In a 4000 A switch, two upright copper blades grip a fixed contact between them. This part is a lever on a blade's outer face that turns a push rod's force into contact pressure. Lengths count from the blade's middle, heights from its outer face.

- Push rod at 30 mm: 275 N outward. Its 11.9 mm shoulder stands 21 mm high, with a 6 mm tip beyond, and retreats 2.5 mm.
- Pivot at 117 mm: a 10 mm tie bolt pulls inward through a spherical washer of 15 mm radius, its centre 31 mm high.
- Press the blade with about 1370 N, beyond 130 mm. The contact behind has two lands, starting 25 mm above and below the centreline.
- Screw heads and strips about 10 mm high reach out to 129 mm.
- Room: 0 to 150 mm along the blade, 135 mm across, 34 mm high.
- In a short circuit, help to draw the blades together magnetically.
- Indoor use; 3,600 a year.

The blade needs five times the rod's force. The rod acts 87 mm from the bolt, so the heel stands 17.5 mm beyond it: 275 N x 87 / 17.5 = 1370 N.

Mild steel is magnetic, and 5 mm sheet can be laser-cut and folded. The folded flange forms the heel and holds the plate 15 mm off the blade, above the screw heads. Heel and bolt hole are machined after folding, so bending errors stay out of the 17.5 mm arm.

At the heel the plate is 100 mm wide and reaches 25 mm over each land. It tapers to 38 mm, as the bending moment falls toward the rod. Beside the bolt's 22 mm seat, 78 mm of width carries 275 N x 87 mm at about 74 MPa.

From a crease at 104 mm the arm slopes outward 5 degrees to meet the rod's shoulder. A 120 degree conical seat lets the plate rock on the washer. The 8.5 mm eye round the rod's tip stops it turning about the bolt. The heel's edges are rounded to 1.5 mm, to spare the copper.

The model, in CadQuery:

```python
"""Pressure plate. A lever that rocks on the tie bolt's spherical washer, and a magnetic lock in a fault. Its heel stands on z = 0; x counts from the middle of the blade."""

import math
import cadquery as cq

bend_radius = 5
edge_radius = 2
tie_x = 117
press_reach, press_gap, press_thick, press_rise = 137, 4, 5, 20
press_wide, press_narrow, press_straight, press_eye_d = 100, 38, 24, 8.5
press_hole_d, press_sink_d, press_sink_angle = 12.5, 22, 120  # the seat of the spherical washer
press_crease = 104
press_set = 5
heel_radius = 1.5
rod_x = 30


def polar(radius, angle, about=(0, 0)):
    return about[0] + radius * math.cos(math.radians(angle)), about[1] + radius * math.sin(math.radians(angle))


def press_outline(reach):
    """The pressure plate's plan, from its narrow end out to a reach."""
    half = [(reach, press_wide / 2), (press_reach - press_straight, press_wide / 2), (press_gap / 2, press_narrow / 2)]
    return cq.Workplane("XY").polyline(half + [(x, -y) for x, y in half[::-1]]).close()


heel, under = press_reach - press_thick, press_rise - press_thick
tip, eye = [(x, under + (press_crease - x) * math.tan(math.radians(press_set))) for x in (press_gap / 2, rod_x)]
crease = (press_crease + press_thick * math.tan(math.radians(press_set / 2)), press_rise)
plan = press_outline(press_reach).extrude(2 * press_rise)

points = [(heel, 0), (press_reach, 0), (press_reach, press_rise), crease, polar(press_thick, 90 - press_set, tip), tip,
          (press_crease, under), (heel, under)]
section = cq.Sketch().polygon(points + points[:1])
for inside, outside in (((heel, under), (press_reach, press_rise)), (crease, (press_crease, under))):
    for corner, radius in ((inside, bend_radius), (outside, bend_radius + press_thick)):
        section = section.reset().vertices(cq.selectors.NearestToPointSelector((*corner, 0))).fillet(radius)
section = section.reset().vertices("<Y").fillet(heel_radius).reset()

plate = (
    cq.Workplane("XZ")
    .placeSketch(section)
    .extrude(press_wide / 2, both=True)
    .intersect(plan)
    .faces("<X")
    .edges("not |Y")
    .fillet(edge_radius)
)
plate = plate.copyWorkplane(cq.Workplane("XY", origin=(tie_x, 0, press_rise))).cskHole(
    press_hole_d, press_sink_d, press_sink_angle
)
eye_plane = cq.Plane(cq.Location((eye[0], 0, eye[1]), (0, press_set, 0)))
plate = plate.copyWorkplane(cq.Workplane(eye_plane).workplane(offset=press_thick)).hole(press_eye_d)

result = plate
```
